Two side brushes sweep dirt toward a robot vacuum's mouth, and each has a hard core that joins its soft rubber arms to the gearbox; that makes 120,000 cores a year. With heights from the floor, the gearbox's 5 mm square ends at 8 mm, below a shoulder at 12 mm, and has a pilot for a 2.2 mm screw with a 4.2 mm head, put in from below. The core passes up into an 11 mm hole in the chassis and must stay at least 4 mm above the floor; the rubber is moulded round it and must not slip at the 0.1 N m of a jammed brush.

The core has to fit closely on a square and carry 0.1 N m at a jam. Injection moulded ABS is hard enough for that and stands in the second tool while the rubber is moulded round it.

The body is 9.4 mm across, which leaves 0.8 mm all round in the chassis hole, and reaches from 4.4 to 11.8 mm. Its socket is 5.04 mm square at the floor and widens slightly upward for draft. The socket's floor, at 8 mm, meets the square's end, so the screw clamps there and not on the shoulder.

The screw's head sinks into a 5.2 mm recess below, under a floor 1.4 mm thick. Six ribs stand 1.1 mm out of the body for the rubber to grip. At a jam each takes about 100/(6 × 5.25) = 3.2 N, so the joint doesn't rely on the rubber's bond alone.

The model, in CadQuery:

```python
"""Brush hub. A socket for the gear's square, with the screw's head sunk in its underside and six ribs for the rubber to grip."""

import math

import cadquery as cq

DRAFT = 1
TALL_DRAFT = 0.6
SMALL_HOLE = 2.5
SMALL_HEAD = 5.2
BRUSH_Z = 4.4
BRUSH_ARM_TOP = 6.6
BRUSH_KEY_Z = (8, 12)
BRUSH_HUB_R = 4.7
BRUSH_KEY = 5


def drafted_radius(z):
    """The hub's radius at z; it narrows both ways from the top of the arms."""
    return BRUSH_HUB_R - abs(z - BRUSH_ARM_TOP) * math.tan(math.radians(TALL_DRAFT))


low, top = BRUSH_KEY_Z
end = top - 0.2

hub = (
    cq.Workplane("XZ")
    .polyline([
        (0, BRUSH_Z),
        (drafted_radius(BRUSH_Z), BRUSH_Z),
        (BRUSH_HUB_R, BRUSH_ARM_TOP),
        (drafted_radius(end), end),
        (0, end),
    ])
    .close()
    .revolve(360, (0, 0, 0), (0, 1, 0))
)

ribs = (
    cq.Workplane("XY", origin=(0, 0, BRUSH_ARM_TOP))
    .polarArray(BRUSH_HUB_R + 0.05, 0, 360, 6)
    .rect(2.1, 1.4)
    .extrude(low + 0.4 - BRUSH_ARM_TOP)
)

key = (
    cq.Workplane("XY", origin=(0, 0, low))
    .placeSketch(cq.Sketch().rect(BRUSH_KEY + 0.04, BRUSH_KEY + 0.04).vertices().fillet(0.3))
    .extrude(top - low, taper=-TALL_DRAFT)
)

underside = cq.Workplane("XY", origin=(0, 0, BRUSH_Z))
head = underside.circle(SMALL_HEAD / 2).extrude(BRUSH_ARM_TOP - BRUSH_Z, taper=DRAFT)
hole = underside.circle(SMALL_HOLE / 2).extrude(low - BRUSH_Z)

result = hub.union(ribs).cut(key).cut(head).cut(hole)
```
